Behind the window of an underwater camera, something must hold the glass in place. Datum: the window's centre and the flat seat inside the housing, level with the glass's inner face.

The glass is 33 wide, 24 high and 3 thick. Its heater has two 0.8 mm leads, which leave the inner face 11 and 12 to one side of the centre and 6 below it. In front of the glass lie a rubber gasket and a lip; the gasket, 1.5 thick and as large as the glass, with an opening of 29 × 19, is squeezed correctly, to 1.2, when the glass is level with the seat. The seat is above and below the glass, with M2 threads at x ±8, y ±16, for screws with heads 2 high. The housing's room is 33.2 wide and 48 high, with 6.2 corners.

The camera's lens, 20 mm across, reaches to 0.5 mm behind the seat. The camera's body is 32 × 34 and ends 4.5 behind it.

Normally gas presses the glass outward. If the gas is lost, 10 m of water pushes it in with about 80 N. 120 a year.

There are 4.5 mm between seat and camera, and the screw heads take 2. A flat frame of 2 mm leaves 0.5. In that thickness I want a strong sheet: 304 stainless steel, cut by laser and tumbled, so that no burr chips the glass.

The frame is 32.6 by 40 and passes through the room. It lies on the metal seat, so the gasket's squeeze comes from the sizes and not from how hard somebody turns the screws.

The opening is 27 wide and 21 high. The lens enters it with 0.5 mm of room above and below, and 3.5 at each side, where the heater's leads pass. The glass is held over 2.8 mm at its sides and 1.5 at top and bottom.

The side strips are 2.8 wide and bridge the glass without support. They feel more than the water: the gasket has about 220 mm² and, squeezed by a fifth, presses back with about 1 MPa, some 220 N. With the water's 80 N that makes 300 N. If the strips alone carried it, each would have 150 N over 24 mm. That gives 450 N mm over 1.9 mm³, about 240 MPa, more than the steel's yield of some 200.

They don't carry it alone. The glass also rests on the frame's top and bottom, and is about seven times as stiff as the strips. That leaves each strip about an eighth of its 150 N, 19 N, and about 30 MPa. The frame's ends take the rest: at most 150 N each, 4.75 mm from the line of the screws. That gives 710 N mm over 18 mm³, about 40 MPa. Both are well below yield.

The model, in OpenSCAD:

```openscad
// Window retainer. Holds the glass on its gasket, and bears the water's pressure if the gas is lost.
//
// z = 0 is the face toward the camera; the face at z = 2 lies on the seat.

$fn = 96;

clear_m2 = 2.4;  // ISO 273 clearance hole
window = [29, 19, 4];
glass = [33, 24, 3];
retainer_t = 2;
retainer_screws = [for (x = [8, -8], y = [16, -16]) [x, y]];

module rounded_rectangle(width, height, radius) {
    offset(r = radius)
        square([width - 2 * radius, height - 2 * radius], center = true);
}

module retainer() {
    linear_extrude(height = retainer_t)
        difference() {
            rounded_rectangle(glass[0] - 0.4, 40, 6);
            rounded_rectangle(window[0] - 2, window[1] + 2, window[2]);
            for (p = retainer_screws)
                translate(p) circle(d = clear_m2);
        }
}

retainer();
```
